In a robot's elbow the motor sits on one side of the forearm and the reducer on the other. This part carries the drive across. Distances run from the motor's flange.

- Motor shaft: Ø28, shoulder at 7 mm, end at 40 mm, with a key 8 mm wide.
- Reducer: three gears of module 1 with 78 teeth, evenly spaced at 48 mm centres, with faces from 255 to 271 mm. The room ends at 275 mm.
- A shaft seal 30 × 52 × 7 sits in the forearm from 213 to 220 mm, behind an opening of Ø40. The part is pushed in through it from the motor's side.
- Torque: up to 60 N m, when the motor's brake holds. Speed: 4,700 rpm.
- The far side runs in oil.
- Yearly need: 3,000.

Centres of 48 mm and 78 teeth leave 18 teeth for the pinion, 20 mm over the tips. That passes the 30 mm seal without touching its lip, so teeth and shaft can be one piece. The three gears stand evenly round it and their side forces cancel, so the long shaft needs no bearing at its far end. Each mesh takes 60 / (3 × 0.009) = 2.2 kN.

I turn it from 16MnCr5, hob it, case-harden it beyond the hub and grind bore, flanks and the seal's land. The land is plunge-ground, as a spiral left by turning could carry oil past the lip. Behind the teeth a neck 28 mm long and 15 mm thick lies below the 15.5 mm root circle, so hob and grinding wheel run out freely. It is the weakest section: 60 N m gives 90 MPa in shear.

The seal's land is 30 mm, with a long, shallow lead-in at its front end. The hub is 44 mm, with a keyway that ends in a relief at the bottom of the blind bore, and an M8 set screw.

The part in FreeCAD (millimetres):

```python
"""A3 pinion."""

import math

import FreeCAD as App
import Part
from FreeCAD import Vector

LEAD_IN = 0.5
TURNED_LEAD = (3, 1)
KEY = {28: (8, 7, 4)}  # DIN 6885 by shaft: wide, high, sunk


def polar(radius, angle, about=(0, 0)):
    return Vector(about[0] + radius * math.cos(math.radians(angle)), about[1] + radius * math.sin(math.radians(angle)), 0)


LARGE_SHAFT = 28
MOTOR_SHAFT = 40
MOTOR_SHOULDER = 7
ELBOW_SEAL_BORE = 30
BACKLASH = 0.06  # modules off each tooth
MODULE, TEETH, GEAR_START, GEAR_END = 1, 18, 254, 272
PINION_FLOOR = MOTOR_SHAFT + 1
A3_NECK = GEAR_START - 28  # hob and grinding wheel run out over it, short of the seal's land

# (radius, level) points; the lead-in at the neck is drawn out to 18 degrees, for the seal
OUTSIDE = [
    (22 - LEAD_IN, MOTOR_SHOULDER),
    (22, MOTOR_SHOULDER + LEAD_IN),
    (22, 52 - LEAD_IN),
    (22 - LEAD_IN, 52),
    (ELBOW_SEAL_BORE / 2, 52),
    (ELBOW_SEAL_BORE / 2, A3_NECK - TURNED_LEAD[0]),
    (ELBOW_SEAL_BORE / 2 - TURNED_LEAD[1], A3_NECK),
    (7.5, A3_NECK),
    (7.5, GEAR_START),
    (0, GEAR_START),
]
# The bore, with the keyway's relief
PINION_BORE = [
    (14.5, MOTOR_SHOULDER),
    (14, MOTOR_SHOULDER + LEAD_IN),
    (14, MOTOR_SHAFT - 5),
    (18, MOTOR_SHAFT - 5),
    (18, MOTOR_SHAFT),
    (14, MOTOR_SHAFT),
    (14, PINION_FLOOR),
    (0, PINION_FLOOR),
]


def lathe(corners):
    """A turned body from its (radius, level) corners."""
    points = [Vector(r, 0, z) for r, z in corners]
    half = Part.Face(Part.makePolygon(points + points[:1]))
    return half.revolve(Vector(0, 0, 0), Vector(0, 0, 1), 360)


def keyway(shaft, start, end):
    wide, high, sunk = KEY[shaft]
    reach = shaft / 2 + high - sunk + 0.3
    return Part.makeBox(reach, wide, end - start, Vector(0, -wide / 2, start))


def half_tooth(module, teeth, radius):
    """Half the angle, in degrees, of a 20 degree involute tooth at a radius."""
    pressure, pitch = math.radians(20), module * teeth / 2
    there = math.acos(min(pitch * math.cos(pressure) / radius, 1))
    return math.degrees((math.pi / 2 - BACKLASH) / teeth + math.tan(pressure) - pressure - math.tan(there) + there)


def toothed(module, teeth, start):
    """The outline of a spur gear at its start, with a tooth on +x."""
    root, tip = module * (teeth / 2 - 1.25), module * (teeth / 2 + 1)
    foot = max(root, module * teeth / 2 * math.cos(math.radians(20)))
    radii, edges = (foot, 0.6 * foot + 0.4 * tip, tip), []
    base = half_tooth(module, teeth, foot)
    for k in range(teeth):
        middle = 360 * k / teeth
        rising, falling = [[polar(r, middle + way * half_tooth(module, teeth, r)) for r in radii] for way in (-1, 1)]
        falling.reverse()
        if foot > root:
            edges.append(Part.makeLine(polar(root, middle - base), rising[0]))
        edges.append(Part.Arc(*rising).toShape())
        edges.append(Part.makeLine(rising[2], falling[0]))
        edges.append(Part.Arc(*falling).toShape())
        if foot > root:
            edges.append(Part.makeLine(falling[2], polar(root, middle + base)))
        edges.append(Part.makeLine(polar(root, middle + base), polar(root, middle + 360 / teeth - base)))
    face = Part.Face(Part.Wire(edges))
    return face.translated(Vector(0, 0, start))


shaft = lathe(PINION_BORE + OUTSIDE[::-1])
gear = toothed(MODULE, TEETH, GEAR_START).extrude(Vector(0, 0, GEAR_END - GEAR_START))
piece = shaft.fuse(gear).removeSplitter()

piece = piece.cut(keyway(LARGE_SHAFT, MOTOR_SHOULDER, MOTOR_SHAFT - 3))

# M8 set screw, through the wall into the bore
set_screw = Part.makeCylinder(8 / 2, 12, Vector(-23, 0, 24), Vector(1, 0, 0))
piece = piece.cut(set_screw)

result = piece.removeSplitter()
Part.show(result)
```
